In the middle of an exhibit table lies a round steel pan that catches spilt drinks; electrics sit below its central bore of 146 mm radius, and this part must keep at least 1 litre from running through. Measured from the pan's floor, the pan's outer rim stands 22 mm high at an inside radius of 311 mm, and a sleeve of 170 mm inside radius hangs round the bore from 3 mm up. Screw heads on the floor reach out to radius 159 mm and must stay on the dry side, where a driver comes from above; 20 are needed a year, painted together with the pan.

Liquid can run under the hanging sleeve, so the barrier has to stand inside it and be tight at the floor. A ring welded all round does this without a seal that could age.

The free space runs from the screw heads at 159 mm to the sleeve at 170 mm. An outer radius of 164 mm with a 2 mm wall leaves 3 mm to the heads and 6 mm to the sleeve.

At 30 mm the ring is 8 mm higher than the pan's outer rim, so it is never the first edge to overflow. Filled to that rim, the pan holds more than 4 litres, well over the litre asked for.

The material is 2 mm DC01, which welds readily to the steel pan. A laser-cut strip about 1,024 mm long is rolled to a hoop and its seam welded shut. That needs no tool of its own.

CAD program (build123d, mm):

```python
"""Upstand."""

from build123d import *

WELL_FLOOR_T = 2
UPSTAND_R = 164
UPSTAND_H = 30


def boxes(points, w, h, r=0, turn=0):
    with BuildSketch() as s:
        with Locations(*points):
            RectangleRounded(w, h, r, rotation=turn) if r else Rectangle(w, h, rotation=turn)
    return s.sketch


def arc_wall(r, t, height, angle):
    """A rolled wall that starts on +x and hangs down from z = 0."""
    with BuildPart() as p:
        revolve(Plane.XZ * boxes([(r - t / 2, -height / 2)], t, height), axis=Axis.Z, revolution_arc=angle)
    return p.part


with BuildPart() as p:
    add(arc_wall(UPSTAND_R, WELL_FLOOR_T, UPSTAND_H, 360))

result = p.part
```
